The middle of a pallet shuttle needs a lid over its drives and electrics, flush at 182 mm above the ledge. One person lifts it off for service. Places are (across, along) from the vehicle's middle, in mm.

It rests at 179 on two 8 mm plates centred at ±322 across, which can be tapped. Deck lips slide up and down at ±332 and may lean 2.3 inward.

The end panels' top flanges reach inward to ±400 along over the middle ±250. They slant back to ±476 at ±322 across. Leave 1 mm seams.

A flush battery door, 203 x 433, is centred at (-208, -17.5). Its hinges need four M5 at 214.5 along, ±40 and ±70 from the door's centreline; its lock ledge needs two M4 at -246, ±45. An antenna (M12 stem) and a buzzer (22 mm) sit near -350 along. Stiffeners may be added below. We build 200 a year.

The flush height leaves exactly 3 mm, so the cover is flat 3 mm sheet. In 5052 aluminium it weighs about 3.6 kg; steel would be over 10 kg, awkward for one person to lift out of a recess. The alloy also takes welded stiffeners.

Its sides lie at ±328 mm. That covers the supporting plates' full edges and leaves 4 mm to the deck lips, or 1.7 mm when they lean. The ends follow the panels' flanges at a 1 mm seam, which gives the outline its four corner ears.

The door's opening is 205 x 435 mm, again 1 mm all round. Ten M4 screws, five a side, hold the cover to the plates. The antenna gets a 12.5 mm hole and the buzzer a 22.4 mm one. Everything is one laser-cut profile, powder coated after any stiffeners are welded on.

The part in build123d (millimetres):

```python
"""Top cover. Its underside is z = 0, which lies 179 above the ledge."""

from build123d import *

HALF_L = 500  # over the end panels
SKIN = 3  # belly, end panels and covers
PLATE = 8  # chassis plates
INNER_X = 318  # inboard face of the inner plates
SEAM = 1  # round covers, lid and end panels
PANEL_FLANGE = 24
BROW = (250, 322, 100)  # the top flange's deep middle: half widths and depth
BUTTON_HOLE = 22.4
COVER_X = 328
COVER_SCREWS = (-390, -195, 0, 195, 390)
BATTERY_X = -208
HATCH_W, HATCH_Y, HATCH_R = 205, (-235, 200), 5
HINGE_X = 55
HINGE_PITCH = 30
HINGE_Y = HATCH_Y[1] - SEAM / 2
LEDGE, LEDGE_LAP, LEDGE_SCREW = (120, 30, 8), 8, (45, -4)
LEDGE_Y = HATCH_Y[0] + LEDGE_LAP - LEDGE[1] / 2
ANTENNA_AT, BUZZER_AT = (188, -350), (70, -350)
CLEAR = {3: 3.4, 4: 4.5, 5: 5.5, 6: 6.6, 8: 9, 10: 11}
HINGE_HOLES = [s * HINGE_X + t * HINGE_PITCH / 2 for s in (-1, 1) for t in (-1, 1)]
HATCH_HOLES = {5: [(u, HINGE_Y + HINGE_PITCH / 2) for u in HINGE_HOLES], 4: [(s * LEDGE_SCREW[0], LEDGE_Y + LEDGE_SCREW[1]) for s in (-1, 1)]}


def holes(d, places):
    """Holes right through the part in hand."""
    with Locations(*places):
        Hole(d / 2)


def hatch_outline(inset=0.0):
    """The battery's hatch, about x = 0, less an inset all round."""
    with BuildSketch() as outline:
        with Locations((0, sum(HATCH_Y) / 2)):
            RectangleRounded(HATCH_W - 2 * inset, HATCH_Y[1] - HATCH_Y[0] - 2 * inset, max(HATCH_R - inset, 2))
    return outline.sketch


def cover_outline(half_width):
    """Its ends follow the top flanges of the end panels."""
    narrow, wide, deep = BROW
    near, far = HALF_L - deep - SEAM, HALF_L - PANEL_FLANGE - SEAM
    with BuildSketch() as outline:
        Polygon((0, 0), (half_width, 0), (half_width, far), (wide + SEAM / 2, far), (narrow + SEAM / 2, near), (0, near), align=None)
        mirror(about=Plane.YZ)
        mirror(about=Plane.XZ)
        fillet(outline.vertices(), 2)
    return outline.sketch


outline, hatch = cover_outline(COVER_X), hatch_outline()
with BuildPart() as cover:
    with BuildSketch():
        add(outline)
        with Locations((BATTERY_X, 0)):
            add(hatch, mode=Mode.SUBTRACT)
    extrude(amount=SKIN)
    holes(CLEAR[4], [(s * (INNER_X + PLATE / 2), y) for s in (-1, 1) for y in COVER_SCREWS])
    for size, places in HATCH_HOLES.items():
        holes(CLEAR[size], [(BATTERY_X + u, y) for u, y in places])
    holes(12.5, [ANTENNA_AT])
    holes(BUTTON_HOLE, [BUZZER_AT])

result = cover.part
```
